This part carries the membrane of a throwaway syringe filter and drains it into an ISO 80369-7 male Luer slip cone (tip 3.925 to 3.990 mm, 6% taper, 7.5 mm or longer); we need 5 million a year. With z = 0 under the membrane and +z upstream, it takes a 25 × 0.13 mm PES disc and a natural polypropylene inlet half that stops at z = 0.2, has a sealing bead on a 23 mm circle and a spigot 26 mm across, widening to 26.7 mm above z = 0.8, all driven home by ultrasound, while a ring moulded on later reaches in to 24.6 mm at the back, 0.9 mm thick and flush. It sees aqueous samples and dilute alcohol at 5.2 bar, may not burst at 15.6 bar, and must wet 3 cm² of membrane, leave no span over 1.5 mm and hold at most 70 µL.

Natural medical polypropylene welds to the inlet half and suits the liquids; 5 million a year means injection moulding.

The chamber is 21.2 mm across, which wets 3.5 cm² and leaves a flat land for the bead. Nine rib rings, 0.2 mm high at 1 mm pitch, have 45° flanks and 0.3 mm crests, so the membrane spans 0.7 mm. Eight spokes leave a 1.4 mm patch over the drain. Grooves hold 39 µL and the 1.2 mm drain 20 µL.

A 25.3 mm seat centres the disc, and a ledge at z = 0.2 stops the inlet half. The 26.1 mm skirt bore clears the pilot by 0.05 mm a side and gives the spigot 0.3 mm a side to melt.

The disc is 2.1 mm thick: 0.75 × 1.56 × (10.6/2.1)² = 30 MPa at 15.6 bar, below a yield of about 32. The cone is 10.5 mm long and keeps 8.2 mm of taper between its end radii. A rebate takes the ring.

The part in build123d (millimetres):

```python
"""Outlet half."""

from math import radians, tan
from build123d import *

SEAT_D = 25.3  # centres the 25 mm filter disc
LEDGE_H = 0.2  # the inlet half lands on this ledge round the seat, so its flat land never crushes the disc
CHAMBER_D = 21.2  # 3.5 cm2 of membrane is wetted, 2.6 of it over the outlet's grooves
OUTLET_WALL = 2.1
DRAFT = 1
SMALL_R = 0.3
CAPSULE_D, SKIRT_H, SKIRT_BORE_D = 28.6, 1.8, 26.1
RIB_OUTER_R, RIB_DRAFT = 10, 10
LANES = 8
OUTLET_RIBS, OUTLET_PITCH, OUTLET_RIB_W, OUTLET_LANE_W = 9, 1, 0.7, 0.6  # they carry the membrane
OUTLET_RIB_H, OUTLET_FLANK = 0.2, 45  # narrow crests mask little membrane, and shallow grooves keep little liquid
SPOKE_R, SPOKE_L, SPOKE_W = 1.35, 1.4, 0.35  # short ribs that carry the membrane round the drain
LUER_TAPER = 0.06
TIP_D, CONE_L = 3.97, 10.5
CONE_ROOT_R = 2
DRAIN_D = 1.2  # drain, grooves and pores keep about 94 ul after an air purge
BACK_SLOPE, BACK_FLAT_D = 30, 25.4  # the ring's back runs down to the outlet's face
REBATE_D, REBATE_H = 24.6, 0.9  # and lies flush in this step of the outlet half


def lean(length, angle=DRAFT):
    """How far a drafted face leans over this length."""
    return length * tan(radians(angle))


OUTLET_FACE_Z = -OUTLET_RIB_H - OUTLET_WALL
TIP_Z = OUTLET_FACE_Z - CONE_L
REBATE_ROOT = (REBATE_D / 2 + lean(REBATE_H), OUTLET_FACE_Z + REBATE_H)
HEEL_Z = REBATE_ROOT[1] + lean((CAPSULE_D - BACK_FLAT_D) / 2, BACK_SLOPE)
HEEL = (CAPSULE_D / 2 - lean(SKIRT_H - HEEL_Z), HEEL_Z)
DRAIN_TIP_R = DRAIN_D / 2 + lean(-OUTLET_RIB_H - TIP_Z)


def corner(sketch, r, z):
    """The corner of a half section that lies nearest to (r, z)."""
    return sketch.vertices().sort_by_distance((r, z, 0))[0]


def ribs(count, pitch, width, height, flank, lane_w):
    """Concentric ribs standing on z = 0, cut into arcs by the radial lanes."""
    with BuildPart() as field:
        with BuildSketch(Plane.XZ):
            with Locations([(RIB_OUTER_R - i * pitch, height / 2) for i in range(count)]):
                Trapezoid(width, height, 90 - flank)
        revolve(axis=Axis.Z)
        for i in range(LANES // 2):
            with BuildSketch(Plane.XZ.rotated((0, 0, i * 360 / LANES))):
                with Locations((0, height / 2)):
                    Trapezoid(lane_w, height, 90 + RIB_DRAFT)
            extrude(amount=CHAMBER_D / 2, both=True, mode=Mode.SUBTRACT)
    return field.part


rib_field = ribs(OUTLET_RIBS, OUTLET_PITCH, OUTLET_RIB_W, OUTLET_RIB_H, OUTLET_FLANK, OUTLET_LANE_W)
cone_root = ((TIP_D + LUER_TAPER * CONE_L) / 2, OUTLET_FACE_Z)
with BuildPart() as half:
    # Disc, skirt and the ribs under the membrane
    with BuildSketch(Plane.XZ) as section:
        Polygon(
            (DRAIN_D / 2, -OUTLET_RIB_H),
            (CHAMBER_D / 2 - lean(OUTLET_RIB_H, OUTLET_FLANK), -OUTLET_RIB_H),
            (CHAMBER_D / 2, 0),
            (SEAT_D / 2, 0),
            (SEAT_D / 2 + lean(LEDGE_H, RIB_DRAFT), LEDGE_H),
            (SKIRT_BORE_D / 2, LEDGE_H),
            (SKIRT_BORE_D / 2 + lean(SKIRT_H - LEDGE_H), SKIRT_H),
            (CAPSULE_D / 2, SKIRT_H),
            HEEL,
            REBATE_ROOT,
            (REBATE_D / 2, OUTLET_FACE_Z),
            cone_root,
            (TIP_D / 2, TIP_Z),
            (DRAIN_TIP_R, TIP_Z),
            align=None,
        )
        fillet(corner(section, *cone_root), CONE_ROOT_R)
        fillet([corner(section, *place) for place in ((TIP_D / 2, TIP_Z), REBATE_ROOT, HEEL)], SMALL_R)
    revolve(axis=Axis.Z)
    with Locations((0, 0, -OUTLET_RIB_H)):
        add(rib_field)
    with BuildSketch(Plane.XY.offset(-OUTLET_RIB_H).rotated((0, 0, 180 / LANES))):
        with PolarLocations(SPOKE_R, LANES):
            SlotOverall(SPOKE_L, SPOKE_W)
    extrude(amount=OUTLET_RIB_H, taper=RIB_DRAFT)

result = half.part
```
